Background: the front of a commercial mower rolls on two free-swivelling wheels. This part holds one wheel under its swivel stem.

Datum: the stem's axis, at the shoulder where the stem rests on the part.
- Stem: steel, with a 32 mm shoulder and a 24 mm spigot that passes down from it.
- Wheel axle: a 12 mm bolt, 69 mm behind the axis and 153 mm below the datum.
- Wheel: 252 mm diameter, tyre 92 mm wide, hub 84 mm wide; spacers may fill the space beside the hub.
- Gusset: a 6 mm steel plate, 112 mm wide, welded in across the part's front from 6 to 26 mm below the datum; its front face is 41 mm ahead of the axis.
- Load: 2 kN upward at the wheel in a bump, with scrubbing from the side.
- Wet grass, mud and stones.
- 2,000 a year.

A plate bent to a U gives both legs and the crown in one piece, with no welds to join them. I use 6 mm S235, which bends to an 8 mm inside radius and takes the stem's weld. The fork is 124 mm wide outside and 112 inside. That leaves 10 mm on each side of the tyre for mud and 14 mm on each side of the hub for spacers.

The wheel's load acts about 70 mm behind the middle of the legs. At the crown each leg is 79 mm deep, so 141 N m shared by two legs gives only 11 MPa. That leaves steel to spare for a window in each. The flat crown works harder: 1 kN, 43 mm out from the stem's shoulder, bends it to 90 MPa, and twist comes on top: 70 N m on each side of the stem adds 75 MPa of shear, which makes about 160 MPa together. S235 yields at 235 MPa.

Scrubbing bends the crown further. Say 500 N from the side at the ground, 279 mm down: that is 140 N m, or 70 N m on each side of the stem, and 147 MPa more. The bare crown would yield, so it needs the gusset under its front edge. That raises the section's modulus from 474 to about 930 mm³, and the whole 113 N m then bends it to about 120 MPa, or 180 MPa with the twist.

The axle holes are drilled in a jig after bending, so that they line up whatever the bend does.

The part in CadQuery (millimetres):

```python
"""Caster fork."""

import cadquery as cq

TRAIL = 69
CASTER_R = 126
FORK_TOP, FORK_W, FORK_T, FORK_BEND = 279, 124, 6, 8
FORK_WINDOW = [(-9, -34), (38, -118), (60, -114), (28, -34)]

AXLE_DROP = CASTER_R - FORK_TOP


def fork_pressing():
    outside = (
        cq.Workplane("XY", origin=(0, 0, -200))
        .box(240, FORK_W, 200, centered=(True, True, False))
        .edges("|X and >Z")
        .fillet(FORK_BEND + FORK_T)
    )
    inside = (
        cq.Workplane("XY", origin=(0, 0, -200))
        .box(240, FORK_W - 2 * FORK_T, 200 - FORK_T, centered=(True, True, False))
        .edges("|X and >Z")
        .fillet(FORK_BEND)
    )
    cheek = (
        cq.Workplane("XZ")
        .polyline([(-41, 1), (-41, -34), (TRAIL - 11, AXLE_DROP - 36), (TRAIL + 36, AXLE_DROP - 16), (38, -16), (38, 1)])
        .close()
        .extrude(FORK_W, both=True)
        .edges(cq.selectors.NearestToPointSelector((-41, 0, -34)))
        .fillet(10)
        .edges("|Y")
        .filter(lambda e: e.Center().z < -100)
        .fillet(26)
    )
    stem_hole = cq.Workplane("XY").circle(24.2 / 2).extrude(-FORK_T)
    return outside.cut(inside).intersect(cheek).cut(stem_hole)


window = (
    cq.Workplane("XZ")
    .polyline(FORK_WINDOW)
    .close()
    .extrude(FORK_W, both=True)
    .edges("|Y and >Z")
    .fillet(4)
    .edges("|Y")
    .filter(lambda e: e.Center().z < -100)
    .fillet(6)
)
axle_holes = cq.Workplane("XZ").center(TRAIL, AXLE_DROP).circle(12.3 / 2).extrude(FORK_W, both=True)

result = fork_pressing().cut(window).cut(axle_holes)
```
